This is the body of an expanding mandrel that enters a film reel's core, 76.2 mm inside, and carries up to 100 kg, hanging or level. Depths are from its mounting face.

It is held by six M6 screws on a 54 mm circle, which reach 10 mm in. Inside, two cones of 35.7 mm, clamped on a draw bolt, slide up and down with it. The bolt's head comes down to 234 mm. The cones push three jaws outward, 120 degrees apart. Each jaw is 12 mm thick and 150 long with round ends, and starts at 56 mm. The body must guide them. Two rubber rings of 4 mm cord, at 68 and 194 mm, pull the jaws back and may not rub on the core.

A level reel's weight acts at 250 mm. Operators will steer the mandrel into cores by eye. 60 per year.

At 72 mm the body leaves 2.1 mm all round in the core, and its last 40 mm taper to 44 mm so that it finds the hole.

The centre is drilled to 36 mm, which guides the cones, and 243 mm deep, 9 mm beyond the bolt's head. Three windows, 12.3 mm wide and 150.3 long, hold the jaws with 0.3 mm of play. Their round ends are what a milling cutter leaves, so I turn the body and then mill the windows on an indexer.

The rubber rings lie in grooves 5 mm wide, cut to 58 mm. The weakest section is the upper groove, where the windows cross it. There 981 N x 182 mm over about 12,400 mm³ gives 14 MPa. Tempered 42CrMo4 is far stronger than that. I choose it for the sliding jaws and the M6 threads, which are 14 mm deep.

CAD program (build123d, mm):

```python
"""Mandrel body."""

import functools
import math
from build123d import *

MANDREL_D, MANDREL_L, MANDREL_BORE, MANDREL_DEEP, MANDREL_NOSE = 72, 290, 36, 243, (44, 40)
MANDREL_PCD, MANDREL_SCREWS = 54, 6
JAWS, JAW_T, JAW_FROM, JAW_L, JAW_PLAY = 3, 12, -56, 150, 0.3
SPRING_W = 5
SPRING_EDGE = 12
SPRING_GROOVE = 58
SPRING_Z = (JAW_FROM - SPRING_EDGE, JAW_FROM - JAW_L + SPRING_EDGE)
PITCH = {4: 0.7, 5: 0.8, 6: 1, 8: 1.25, 10: 1.5, 12: 1.75, 16: 2}
HIGH = (Align.CENTER, Align.CENTER, Align.MAX)
UP = (0, 0, 1)


def polar(r, angle):
    return r * math.cos(math.radians(angle)), r * math.sin(math.radians(angle))


def bolt_circle(pcd, count, start=0):
    return [polar(pcd / 2, start + 360 * k / count) for k in range(count)]


def profile(steps):
    """Half the section of a round piece about z, through steps (diameter, z) or (diameter, z, chamfer)."""
    with BuildSketch(Plane.XZ) as sketch:
        Polygon(*[(s[0] / 2, s[1]) for s in steps], align=None)
        for d, z, *size in steps:
            if size:
                chamfer(sketch.vertices().sort_by_distance((d / 2, z, 0))[0], size[0])
    return sketch.sketch


def core_depth(d, depth, pitch=None):
    """A blind thread is drilled three pitches deeper than it is tapped."""
    return depth + 3 * (pitch or PITCH[d])


def core_d(d, pitch=None):
    return round(d - (pitch or PITCH[d]) + 0.001, 1)


@functools.cache
def drilled(d, depth):
    """The room of a blind hole below z = 0, with the drill's point."""
    with BuildPart() as hole:
        revolve(profile([(0, 0), (0, -depth - 0.3 * d), (d, -depth), (d, 0)]), axis=Axis.Z)
    return hole.part


@functools.cache
def tapped(d, depth, pitch=None):
    """The room of a blind thread below z = 0."""
    with BuildPart() as hole:
        add(drilled(core_d(d, pitch), core_depth(d, depth, pitch)))
        Cylinder(d / 2, depth, align=HIGH)
    return hole.part


MANDREL_HOLES = bolt_circle(MANDREL_PCD, MANDREL_SCREWS)
JAW_MIDDLE = JAW_FROM - JAW_L / 2

tip, taper = MANDREL_NOSE
grooves = [step for z in SPRING_Z[::-1] for step in ((MANDREL_D, z - SPRING_W / 2), (SPRING_GROOVE, z - SPRING_W / 2), (SPRING_GROOVE, z + SPRING_W / 2), (MANDREL_D, z + SPRING_W / 2))]
with BuildPart() as body:
    revolve(profile([(0, -MANDREL_L), (tip, -MANDREL_L), (MANDREL_D, taper - MANDREL_L), *grooves, (MANDREL_D, 0, 0.5), (MANDREL_BORE, 0),
                     (MANDREL_BORE, -MANDREL_DEEP), (0, -MANDREL_DEEP)]), axis=Axis.Z)
    for k in range(JAWS):
        with BuildSketch(Plane((0, 0, JAW_MIDDLE), x_dir=UP, z_dir=(*polar(1, 360 * k / JAWS), 0))):
            SlotOverall(JAW_L + JAW_PLAY, JAW_T + JAW_PLAY)
        extrude(amount=MANDREL_D, mode=Mode.SUBTRACT)
    with Locations(*MANDREL_HOLES):
        add(tapped(6, 14), mode=Mode.SUBTRACT)

result = body.part
```
